We need the back and side walls of a stone saw's electrical cabinet, 60 a year. It stands in a 720 mm gap between two columns, its back toward the spray, and projects 440 mm. A 3 mm floor, a 15 mm roof plate and a 3 mm door frame close it, 770 mm high in all. The roof carries an arm that loads it with about 400 N m.

Places are height above the floor's underside, then distance from the back. Left wall: 22 mm keyed operators at 638/342 and 570/352. Right wall: three connectors at 680/192, 680/244 and 100/210, each needing 112 × 35 mm (upright) and M4 screws at ±65 and ±16; and an outlet filter at 495/320, needing 177 mm square and M4 screws at ±95.

The spray comes at the back, so back and sides are folded from one sheet. The two corners that face the water are bends, not seams, and the back wall has no openings at all.

The shell is 708 mm wide, which leaves 6 mm to each column. It is 752 mm high and 437 mm deep, so floor, roof and door frame close it to the full size. The material is 3 mm DC01. The arm on the roof pulls on these walls, and 3 mm also holds clinch nuts well. The bends have a 3 mm inside radius.

The openings are cut by the laser while the sheet is flat; only the clinch nuts' holes are drilled. The operators' holes are 22.5 mm with a 3.2 mm notch that stops them turning. Connectors and filter are screwed into sixteen M4 clinch nuts, since nobody can hold a loose nut behind a full panel.

The part in build123d (millimetres):

```python
"""Cabinet shell. Back and both side walls: x across, y up, z out from the back wall."""

import itertools
from collections import namedtuple
from build123d import *

X, Y, Z = Vector(1, 0, 0), Vector(0, 1, 0), Vector(0, 0, 1)
Tube = namedtuple("Tube", "w h wall")
Size = namedtuple("Size", "x y z")


def both(size, middle=0):
    return middle - size, middle + size


def grid(*axes):
    return list(itertools.product(*(a if isinstance(a, tuple) else (a,) for a in axes)))


CLINCH = {4: (5.4, 7.9), 5: (6.4, 8.7)}  # hole and body of a self-clinching nut
HEAVY_SHEET = 3
BASE_W = 2740
BASE_TUBE = Tube(120, 160, 12)
SIDE_X = (BASE_W - BASE_TUBE.w) / 2
BEAM_TUBE = Tube(100, 150, 12)
BEAM_OUT = SIDE_X + BEAM_TUBE.w / 2
COLUMN_TUBE = Tube(300, 80, 12)
CABINET = Size(708, 770, 440)
ROOF_T = 15
CABINET_X = BEAM_OUT - COLUMN_TUBE.h
SHELL_H = CABINET.y - ROOF_T - HEAVY_SHEET
ISOLATOR_AT = (638, 342)
LAMP_AT = (570, 352)
BUTTON_HOLE = 22.5
BUTTON_NOTCH = 3.2
BUTTON_NOTCHED = 24.1
Y_LANES = (1472, 1524, 1558)
CONNECTORS = [(680, Y_LANES[0] - CABINET_X), (680, Y_LANES[1] - CABINET_X), (100, 210)]
CONNECTOR_CUT = (112, 35)
CONNECTOR_SCREWS = grid(both(65), both(16))
OUTLET_AT = (495, 320)
FAN_CUT = 177
FAN_SCREWS = grid(both(95), both(95))
DOWN = (Align.CENTER, Align.CENTER, Align.MAX)


def on(origin, normal=Z, across=None):
    """A place whose z is the normal and whose x lies across."""
    return Plane(Vector(origin), x_dir=(Y if abs(normal.X) > 0.5 else X) if across is None else across, z_dir=normal).location


def shifted(points, dx, dy):
    return [(x + dx, y + dy) for x, y in points]


def holes(points, d, depth, normal=Z):
    with Locations(*[on(p, normal) for p in points]):
        Cylinder(d / 2, depth, align=DOWN, mode=Mode.SUBTRACT)


def clinch_holes(points, screw, normal=Z):
    holes(points, CLINCH[screw][0], HEAVY_SHEET, normal)


def keyed_holes(places):
    """Holes for 22 mm operators, each with the notch that keeps it from turning."""
    with Locations(*places):
        holes([(0, 0, 0)], BUTTON_HOLE, HEAVY_SHEET)
        block(both(BUTTON_NOTCH / 2), (0, BUTTON_NOTCHED - BUTTON_HOLE / 2), (-HEAVY_SHEET, 0), Mode.SUBTRACT)


def block(xs, ys, zs, mode=Mode.ADD):
    with Locations((xs[0], ys[0], zs[0])):
        Box(xs[1] - xs[0], ys[1] - ys[0], zs[1] - zs[0], align=Align.MIN, mode=mode)


def outline(corners, radius=0, plane=Plane.XY):
    turn = sum(a[0] * b[1] - a[1] * b[0] for a, b in zip(corners, corners[1:] + corners[:1]))
    with BuildSketch(plane) as sketch:
        Polygon(*(corners if turn > 0 else corners[::-1]), align=None)
        if radius:
            fillet(sketch.vertices(), radius)
    return sketch.sketch


def oblong(xs, ys, radius=0, plane=Plane.XY):
    return outline([(xs[0], ys[0]), (xs[1], ys[0]), (xs[1], ys[1]), (xs[0], ys[1])], radius, plane)


def folded(corners, t, plane=Plane.XY, radius=None):
    """Section of sheet along a middle line; the inside radius is one thickness unless given."""
    with BuildSketch(plane) as sketch:
        with BuildLine():
            FilletPolyline(*corners, radius=(radius or t) + t / 2)
        trace(line_width=t)
    return sketch.sketch


def rear_wall_screws():
    return [p for at in CONNECTORS for p in shifted(CONNECTOR_SCREWS, *at)] + shifted(FAN_SCREWS, *OUTLET_AT)


t, side, depth = HEAVY_SHEET, CABINET.x / 2, CABINET.z - HEAVY_SHEET
with BuildPart() as shell:
    middle_line = [(t / 2 - side, depth), (t / 2 - side, t / 2), (side - t / 2, t / 2), (side - t / 2, depth)]
    extrude(folded(middle_line, t, Plane.XZ.offset(-t)), SHELL_H, dir=Y)
    keyed_holes([on((-side, *at), -X, -Y) for at in (ISOLATOR_AT, LAMP_AT)])
    for (v, w), (high, wide) in [(at, CONNECTOR_CUT) for at in CONNECTORS] + [(OUTLET_AT, (FAN_CUT, FAN_CUT))]:
        extrude(oblong(both(high / 2, v), both(wide / 2, w), 2, Plane.YZ.offset(side)), -t, mode=Mode.SUBTRACT)
    clinch_holes([(side, *p) for p in rear_wall_screws()], 4, X)

result = shell.part
```
